Output of a micro servo, turning ±90°. Heights in mm from the thrust washer under its foot.
- Lower bearing: 2.40 bore, height 0 to 1.15.
- Upper bearing: bush, bore 4.00, about 3.99 once pressed in, height 7.8 to 8.8; it takes upward thrust on its underside, with 0.15 of end play. The case ends at 9.2.
- Drive, 2:1: 15-tooth pinion, module 0.2, 20°, shift +0.5, 3.6 over tips, height 4.05 to 6.25, centres 4.5. Below 4.05 a wheel passes 1.38 from the axis.
- Angle sensor below: D hole 1.3 across, flat 0.38 towards the pinion at neutral, height -3.1 to -0.95, reached through a 1.4 hole.
- Stops at height 6.35 to 7.8, outside radius 2.3; contact 0.6 off the radius, ±95° from opposite the pinion. Room: radius 3.2.
- Arms: 20-groove sockets, 3.9 across, 2.4 deep, held by an M1.6 screw entering 2.1.
- 0.09 N m at worst; damp air.
- 60,000 a year.

Gear, stop, spline and D end sit on one axis and must keep their angles to each other, so they are one metal injection moulding. Stainless steel 420 hardens and stands damp air.

A 30-tooth wheel gives 2:1. At 1.8 mm wide it stays inside the pinion's height, and its teeth see 6 x 30 x 0.36 / (1.8 x 0.3²) = 400 MPa.

The passing wheel limits the lower journal: 2.38 mm leaves 0.19 mm of air. The upper one is 3.97 mm. Both are ground in one holding after hardening, so they run true with each other. A 4.4 mm collar ends 0.15 mm under the bush.

The stop lug is 1.2 mm wide and reaches 3.1 mm. It stands over teeth that never mesh in this travel.

The spline is 2.7 mm long with a 0.3 mm chamfer. Its M1.6 thread, 2.8 mm deep, leaves 0.9 mm of wall. The tang's end is chamfered to find the sensor.

The part in build123d (millimetres):

```python
"""Output shaft."""

from math import acos, cos, pi, radians, sin, tan
from build123d import *

UPPER_SEAM = 14.5
END_PLAY = 0.15  # wherever a stack is shut in between two mouldings
LEAD_IN = 0.1
TOWER_TOP = 23.3
TOWER_LIP = 0.4
DECK_T = 1.2
DECK_UNDER = UPPER_SEAM - DECK_T
OUTPUT_WHEEL = (0.2, 30, -0.5, 6.2, 0.02)
PRESSURE_ANGLE, DEDENDUM, PINION_DEDENDUM = 20, 1.25, 1.45  # the pinions' deeper roots clear the wheels' tips at close centres
PIN_PAD_H = 0.1
WHEEL_T, LAST_WHEEL_T = 0.6, 1
WHEEL_GAP = 0.25
FAST_GEAR_L = 2 * (WHEEL_T + WHEEL_GAP)
BREAK = 0.05
GEAR_1_Z = UPPER_SEAM + PIN_PAD_H
GEAR_2_Z = GEAR_1_Z + WHEEL_T + WHEEL_GAP
GEAR_4_Z = GEAR_2_Z + FAST_GEAR_L
SPLINE = (0.2, 20, -0.25, 3.9, 0.01)  # 20 teeth, 3.9 across, matched with the horns
SPLINE_ANGLE, SPLINE_TIP, SPLINE_CHAMFER = 30, 26, 0.3
FOOT_D = 2.38
FOOT_FLOOR = 0.6
WASHER_T = 0.2
TANG_D = 1.3
TANG_FLAT = 0.4
TANG_L = 3
TANG_FLAT_L = 2.2
WASHER_Z = DECK_UNDER + FOOT_FLOOR
SHAFT_Z = WASHER_Z + WASHER_T
SHAFT_L = SPLINE_TIP - SHAFT_Z
SPLINE_FROM = TOWER_TOP - SHAFT_Z
OUTPUT_WHEEL_T, COLLAR_D, JOURNAL_D = 1.8, 4.4, 3.97  # the journal keeps its play when the bush closes in its seat
GEAR_FROM = GEAR_4_Z + LAST_WHEEL_T + WHEEL_GAP - SHAFT_Z
GEAR_TO = GEAR_FROM + OUTPUT_WHEEL_T
THREAD_D = 1.6
THREAD_DEPTH = 2.8
TAP_DRILL = 1.25
TAP_DRILL_DEPTH = 3.4
COUNTERSINK_D = 1.9
STOP_W, STOP_REACH = 1.2, 3.1  # the lug that meets the posts
BUSH_L = 1
BUSH_Z = TOWER_TOP - TOWER_LIP - BUSH_L
COLLAR_TO = BUSH_Z - END_PLAY - SHAFT_Z
DOWN = (Align.CENTER, Align.CENTER, Align.MAX)


def level(z):
    return Plane.XY.offset(z)


def teeth(gear, angle=PRESSURE_ANGLE, thinner=0, grow=0):
    """The outline of an involute gear with a tooth on +x; grow moves tips and roots outward. Gears have round roots, the spline flat ones."""
    module, count, shift, outside, backlash = gear
    pitch_r = module * count / 2
    base_r = pitch_r * cos(radians(angle))
    dedendum = PINION_DEDENDUM if shift > 0 else DEDENDUM
    root_r, tip_r = pitch_r - module * (dedendum - shift) + grow, outside / 2 + grow
    thick = module * (pi / 2 + 2 * shift * tan(radians(angle))) - backlash - thinner

    def involute(a):
        return tan(a) - a

    def at(r, side, turn=0):
        half = thick / (2 * pitch_r) + involute(radians(angle)) - involute(acos(min(base_r / r, 1)))
        return r * cos(turn + side * half), r * sin(turn + side * half)

    foot_r = root_r if gear == SPLINE else max(base_r, root_r + module / 4)
    steps = 4 if foot_r == base_r else 2  # a flank that starts on the base circle takes two arcs
    radii = [foot_r + (tip_r - foot_r) * (k / steps) ** 1.4 for k in range(steps + 1)]
    with BuildLine(mode=Mode.PRIVATE) as tooth:
        for side in (-1, 1):
            for k in range(0, steps, 2):
                ThreePointArc(*[at(r, side) for r in radii[k:k + 3]])
        RadiusArc(at(tip_r, -1), at(tip_r, 1), -tip_r)
        ThreePointArc(at(foot_r, 1), at(root_r, 0, pi / count), at(foot_r, -1, 2 * pi / count))
    return Face(Wire([edge.rotate(Axis.Z, 360 * k / count) for k in range(count) for edge in tooth.edges()]))


def lathe_profile(points):
    """A half section (radius, height) to revolve about z."""
    with BuildSketch(Plane.XZ, mode=Mode.PRIVATE) as profile:
        with BuildLine():
            Polyline(*points, close=True)
        make_face()
    return profile.sketch


def tip_chamfer(d, top, size):
    """The half section of what a chamfer takes off the upper ends of teeth."""
    return lathe_profile([(d / 2 - size, top), (d / 2 + BREAK, top - size - BREAK), (d / 2 + BREAK, top)])


def d_section(d, flat):
    with BuildSketch(mode=Mode.PRIVATE) as section:
        Circle(d / 2)
        with Locations((flat + d / 2, 0)):
            Rectangle(d, d, mode=Mode.SUBTRACT)
    return section.sketch


point = 0.3  # a drill's point is 0.3 of its diameter long
with BuildPart() as shaft:
    # tang with a flat, chamfered all round
    with BuildSketch(level(-TANG_L)):
        add(d_section(TANG_D, TANG_FLAT))
    extrude(amount=TANG_FLAT_L)
    chamfer(shaft.edges().group_by(Axis.Z)[0], 2 * LEAD_IN)
    Cylinder(TANG_D / 2, TANG_L - TANG_FLAT_L, align=DOWN)
    # lower journal, collar under the bush and upper journal
    revolve(lathe_profile([(0, 0), (FOOT_D / 2 - LEAD_IN, 0), (FOOT_D / 2, LEAD_IN), (FOOT_D / 2, GEAR_FROM), (COLLAR_D / 2, GEAR_FROM),
                           (COLLAR_D / 2, COLLAR_TO), (JOURNAL_D / 2, COLLAR_TO), (JOURNAL_D / 2, SPLINE_FROM), (0, SPLINE_FROM)]), Axis.Z)
    with BuildSketch(level(GEAR_FROM)):
        add(teeth(OUTPUT_WHEEL))
    extrude(amount=OUTPUT_WHEEL_T)
    # stop lug, over the teeth that never mesh
    with BuildSketch(level(GEAR_TO)):
        Rectangle(STOP_REACH, STOP_W, align=(Align.MAX, Align.CENTER))
        Circle(STOP_REACH, mode=Mode.INTERSECT)
    extrude(amount=COLLAR_TO - GEAR_TO)
    with BuildSketch(level(SPLINE_FROM)):
        add(teeth(SPLINE, SPLINE_ANGLE))
    extrude(amount=SHAFT_L - SPLINE_FROM)
    revolve(tip_chamfer(SPLINE[3], SHAFT_L, SPLINE_CHAMFER), Axis.Z, mode=Mode.SUBTRACT)
    # M1.6 hole for the horn screw
    sink = (COUNTERSINK_D - THREAD_D) / 2
    revolve(lathe_profile([(0, SHAFT_L), (COUNTERSINK_D / 2, SHAFT_L), (THREAD_D / 2, SHAFT_L - sink), (THREAD_D / 2, SHAFT_L - THREAD_DEPTH), (TAP_DRILL / 2, SHAFT_L - THREAD_DEPTH),
                           (TAP_DRILL / 2, SHAFT_L - TAP_DRILL_DEPTH), (0, SHAFT_L - TAP_DRILL_DEPTH - point * TAP_DRILL)]), Axis.Z, mode=Mode.SUBTRACT)

result = shaft.part
```
